Design the outer half of a clip-in battery pack for a toy robot: 200,000 a year. An ABS lid, 24.4 x 40.6 mm with 2 mm corners, closes it for good. On each side the lid has an ear that reaches 15.2 mm off centre, from 23.45 to 26.45 mm up. On its joint face stand four tongues, 1 mm high, whose outer faces lie 10.9 mm off centre and locate the case's side walls, and a rib under the cell, 12 mm wide and 1.5 mm high, from 5.9 to 7.1 mm up.

Datum: the lid's joint face and lower edge, on the centre line; "in" is toward the robot. Out from the joint lies a lithium cell, 20 x 32 x 8 mm, its lower end 7.1 mm up. Below it a two-way socket, 5.9 x 4.5 mm, stands 0.7 mm out of the lid, centred 3.6 mm up. It must not be pushed back when the pack is plugged in, at about 10 N.

The pack lies in a bay 24.8 mm wide. The bay's floor runs from 1.3 to 2.5 mm in. On each side it has a window from 12.3 to 14.55 mm off centre, 6.6 mm high, centred 18.6 mm up. The bay's sides are open from 6.6 to 26.6 mm up for fingers. A child removes the pack by hand, without a tool, for every charge.

Since the cell must stay out of reach, the case is a closed ABS tub with 1.2 mm walls, ready to be welded to the lid. It is 9.8 mm deep, which leaves 0.6 mm behind the 8 mm cell.

The latches stand outside the tub, so they open nothing toward the cell. Each is an arm 6 mm wide and about 1.15 mm thick that springs from the tub's back and hooks behind the bay's floor by 0.5 mm. Over roughly 10 mm of free length that bends it to 1.5 x 1.15 x 0.5/10² = 0.9 % strain, low enough for a latch worked at every charge. Behind each arm lies a gap of 1.04 mm at the rim and 0.87 mm at the arm's root, so the tub's wall stops a hard squeeze. Fingers reach both arms through the open sides.

Two ribs run from the back wall to within 0.05 mm of the socket and take the plugging force.

The mould opens along the pack's depth and forms the hooks' catch faces without slides. Only steel from the lid's side reaches into the gap behind each arm. With the tub's own draft the wall there would be an undercut: it would lean 0.15 mm the wrong way over the gap's 7.7 mm. So the wall is thickened outward over the arm's 6 mm width, from nothing at the rim to 0.23 mm at the arm's root, which gives it 0.6° of draft the right way.

The part in CadQuery (millimetres):

```python
"""Battery case. Closed all round; its two latches stand outside the wall.

The brief's datum lies at x = 0, y = 35.5, z = 69.4; "in" is -y and up is +z.
"""

import math
import cadquery as cq

WALL, DRAFT, RIB_DRAFT = 1.2, 1.0, 0.6

BARB = 0.5
BAY_Y = 34.2
BATTERY_HALF = 12.2
BATTERY_Z = (69.4, 110)
BATTERY_T = 11
BATTERY_R = 2
LATCH_Z = 88
LATCH_W = 6
LATCH_X = (13.2, 14.4)
BOARD_Y = 28.2
PH = (2, 3.9, 4.5, 6, 8)
BATTERY_PLUG = (PH, 2, (0, 73))  # the socket's series, ways and centre (x, z)


def lean(depth, draft=DRAFT):
    return abs(depth) * math.tan(math.radians(draft))


def block(start, depth, inset, taper):
    """The battery's rounded outline, moved inward by inset and drawn toward +y."""
    outline = (
        cq.Sketch()
        .rect(BATTERY_Z[1] - BATTERY_Z[0] - 2 * inset, 2 * (BATTERY_HALF - inset))
        .vertices()
        .fillet(BATTERY_R - inset)
    )
    return (
        cq.Workplane("ZX", origin=(0, start, sum(BATTERY_Z) / 2))
        .placeSketch(outline)
        .extrude(depth, taper=taper)
    )


def tub(start, end, bevel, inset=0):
    """A drafted block with a bevel round its far end."""
    narrowing, depth = lean(end - start), end - start - bevel
    body = block(start, depth, inset, math.degrees(math.atan2(narrowing, depth)))
    return body.union(block(end - bevel, bevel, inset + narrowing, 45))


BATTERY_Y = (BAY_Y + 0.1, BAY_Y + 0.1 + BATTERY_T)

(rim, back), (inner, outer), catch = (BATTERY_Y[0] + WALL, BATTERY_Y[1]), LATCH_X, BAY_Y - WALL - 0.05
root, tip, barb = back - 0.9, catch - 2, outer + BARB + 0.15

# Behind the arm the hook thickens the tub's wall toward the root, so that steel from the lid's side draws out of the gap.
hook = [
    (BATTERY_HALF - 0.7, rim),
    (BATTERY_HALF, rim),
    (BATTERY_HALF + lean(root - WALL - rim, RIB_DRAFT), root - WALL),
    (inner - 0.05, root - WALL),
    (inner + 0.1, tip),
    (outer - 0.3, tip),
    (barb, catch - 0.3),
    (barb, catch),
    (outer + 0.05, catch),
    (outer - 0.1, root),
    (BATTERY_HALF - 0.7, root),
]
low, high = LATCH_Z - LATCH_W / 2, LATCH_Z + LATCH_W / 2
width = (
    cq.Workplane("YZ", origin=(9, 0, 0))
    .polyline([
        (tip, low + 0.08),
        (rim, low),
        (back, low + 0.17),
        (back, high - 0.17),
        (rim, high),
        (tip, high - 0.08),
    ])
    .close()
    .extrude(8)
)
latch = (
    cq.Workplane("XY", origin=(0, 0, LATCH_Z - LATCH_W))
    .polyline(hook)
    .close()
    .extrude(2 * LATCH_W)
    .edges(cq.selectors.NearestToPointSelector((outer - 0.1, root, LATCH_Z)))
    .fillet(1)
    .intersect(width)
)

series, ways, (_, z) = BATTERY_PLUG
half = series[0] * (ways - 1) / 2 + series[1] / 2
rib_bottom, rib_top = BATTERY_Z[0] + 0.7, z + 2
rib_depth = back - WALL - (BOARD_Y + series[4] + 0.05)
spread = 2 * lean(rib_depth, RIB_DRAFT)

# backs the socket
rib = (
    cq.Workplane("XZ", origin=(half - 0.5, back - WALL, (rib_bottom + rib_top) / 2))
    .rect(1 + spread, rib_top - rib_bottom + spread)
    .extrude(rib_depth, taper=RIB_DRAFT)
)

case = tub(rim, back, bevel=1).cut(tub(rim, back - WALL, bevel=0.3, inset=WALL))
for feature in (latch, rib):
    case = case.union(feature).union(feature.mirror("YZ"))

result = case
```
